The wrist of a child's prosthetic hand turns on two of these, one each side, joining the hand's shell to a forearm cuff. It goes in from the skin side and a cap snaps on outside.

Distances run outward from the seat under the head:
- Cuff, 0 to 2.4 mm: hole 7.8 mm across with a flat 2.1 mm below the axis. The head's pocket is 9.8 × 6.3 mm and 1.3 mm deep; nothing may stand out of it.
- Shell's ear, 2.9 to 7.0 mm: round 8.0 mm hole, swings 60°.
- Cap, 7.3 to 12.3 mm: its mouth matches the cuff's hole to within 0.1 mm and is 1.1 mm deep. Past the mouth it narrows at 45° to 5.2 mm, then at 30° to the axis down to two ledges 4.2 mm apart, facing outward at 11.2 mm, then a 5.3 mm bore.
- The ear presses on the pin from the front and above with up to 78 N.
- The cap must be held by the pin alone, and must not turn on it.
- 40 a year.

Two jobs compete at the outer end: bearing the ear and gripping the cap. I give them separate fingers of material.

The pin is 7.6 mm across over its whole bearing length, and its flat leaves 5.8 mm of height, so the 2.4 mm cuff seat sees 78 / (2.4 × 5.8) = 5.6 MPa on average, and more at its edges, since the ear bears outside it. Slots then part it into two thin prongs in the middle and two stout horns outside. The horns keep the full diameter and run 1 mm into the cap's mouth, where they and the flat stop it from turning.

The prongs are 0.9 mm thick and 6.8 mm long. Their barbs measure 5 mm across and catch the ledges by 0.4 mm each. Passing them strains a prong by 3 × 0.9 × 0.4 / (2 × 6.8²) = 1.2%.

It is printed solid in PLA on its flat, so the prongs bend along the layers. The flat lies below the axis, away from the ear's pressure. The head is 1.2 mm thick and sits 0.1 mm below the surface while it lies on its seat. Nothing keeps a loose pin there: a push on its outer end, which lies open in the cap, slides it inward by 0.1 mm at the barbs and 0.3 mm between cap and ear, and the head then stands at least 0.3 mm out against the skin.

I therefore glue the pin into the cuff with epoxy. The 2 mm of shank next to the head are roughened, and coated when the pin is nearly home, so that the surplus is pushed back under the head and none reaches the ear. A drop under the head alone would be pried at by the ear's pressure, since the shank has 0.1 mm of room all round to tilt in; the epoxy fills that room. It covers 22.6 × 2 = 45 mm² of the shank, so a push of 50 N shears it at 50 / 45 = 1.1 MPa, which epoxy on roughened PLA can bear. The head is wiped clean and held on its seat until the epoxy has set, and only then does the cap go on. A worn pin has to be drilled out.

The part in FreeCAD (millimetres):

```python
"""Wrist pin."""

import FreeCAD as App
import Part
from FreeCAD import Vector

GAP = 0.3                       # at each side of what slides or turns
LEAD_IN = 0.3
EAR_OUT = 30
WRIST_HEAD = (9.6, 1.2)
END_PLAY = 0.1
WRIST_PIN_D, WRIST_FLAT, WRIST_HEAD_H = 7.6, 2, 6           # the flat that it is printed on lies below the axis, away from the load
WRIST_PRONG_X, WRIST_PRONG_L, WRIST_BARB_L = (0.9, 1.8), 6.8, 1             # each barb passes under 1.2% of strain
HORN_X, HORN_END = 2.3, 0.6
WRIST_END_D, WRIST_SLIT = 5, 1.1
CAP_T = 5
CAP_Y = EAR_OUT + GAP
CAP_KEY = 1
THROAT_W = 43.4
WRIST_SEAT = THROAT_W / 2 + WRIST_HEAD[1] + END_PLAY       # the wrist pins' heads end below the skin side, and epoxy in the cuff keeps them there


def pin_head(head, thick):
    oblong = Part.makeBox(head[0], head[1], thick, Vector(-head[0] / 2, -head[1], -thick / 2))
    corners = [e for e in oblong.Edges if abs(e.CenterOfMass.y + head[1] / 2) < 1e-4]
    oblong = oblong.makeFillet(head[1] / 3, corners)
    rim = [e for e in oblong.Edges if abs(e.CenterOfMass.y + head[1]) < 1e-4]
    return oblong.makeFillet(head[1] / 4, rim)


def through(edges):
    face = Part.Face(Part.Wire(edges))
    face.translate(Vector(0, 0, -WRIST_PIN_D))
    return face.extrude(Vector(0, 0, 2 * WRIST_PIN_D))


length, journal = CAP_Y + CAP_T - WRIST_SEAT, CAP_Y + CAP_KEY - WRIST_SEAT
grip, (inner, outer), r, end_r = length - WRIST_BARB_L, WRIST_PRONG_X, WRIST_PIN_D / 2, WRIST_END_D / 2

profile = Part.makePolygon([Vector(x, y, 0) for x, y in (
    (0, 0), (r, 0), (r, journal), (end_r, journal + r - end_r), (end_r, length - LEAD_IN),
    (end_r - LEAD_IN / 2, length), (0, length), (0, 0))])
pin = Part.Face(profile).revolve(Vector(0, 0, 0), Vector(0, 1, 0), 360)
pin = pin.cut(Part.makeBox(WRIST_PIN_D, 2 * length, r, Vector(-r, -length / 2, -WRIST_FLAT - r)))

# the slots that part prongs and horns, the barbs' faces, and the slit
root = grip - WRIST_PRONG_L
horn_r = (HORN_X - outer) / 2
a, b = Vector(outer, root + horn_r, 0), Vector(HORN_X, root + horn_r, 0)
c, d = Vector(HORN_X, journal + HORN_END, 0), Vector(outer + r, journal + HORN_END, 0)
e, f = Vector(outer + r, grip, 0), Vector(outer, grip, 0)
horn_slot = through([
    Part.Arc(a, Vector((outer + HORN_X) / 2, root, 0), b).toShape(),
    Part.LineSegment(b, c).toShape(),
    Part.LineSegment(c, d).toShape(),
    Part.LineSegment(d, e).toShape(),
    Part.LineSegment(e, f).toShape(),
    Part.LineSegment(f, a).toShape(),
])

a, b = Vector(-inner, root + inner, 0), Vector(inner, root + inner, 0)
c, d = Vector(inner, grip - inner, 0), Vector(-inner, grip - inner, 0)
prong_slot = through([
    Part.Arc(a, Vector(0, root, 0), b).toShape(),
    Part.LineSegment(b, c).toShape(),
    Part.Arc(c, Vector(0, grip, 0), d).toShape(),
    Part.LineSegment(d, a).toShape(),
])

slit = Part.makeBox(WRIST_SLIT, 4 * WRIST_BARB_L, 2 * WRIST_PIN_D,
                    Vector(-WRIST_SLIT / 2, length - 2 * WRIST_BARB_L, -WRIST_PIN_D))

for slot in (horn_slot, horn_slot.mirror(Vector(0, 0, 0), Vector(1, 0, 0)), prong_slot, slit):
    pin = pin.cut(slot)

head = pin_head(WRIST_HEAD, WRIST_HEAD_H)
head.translate(Vector(0, 0, WRIST_HEAD_H / 2 - WRIST_FLAT))

result = pin.fuse(head).removeSplitter()
Part.show(result)
```
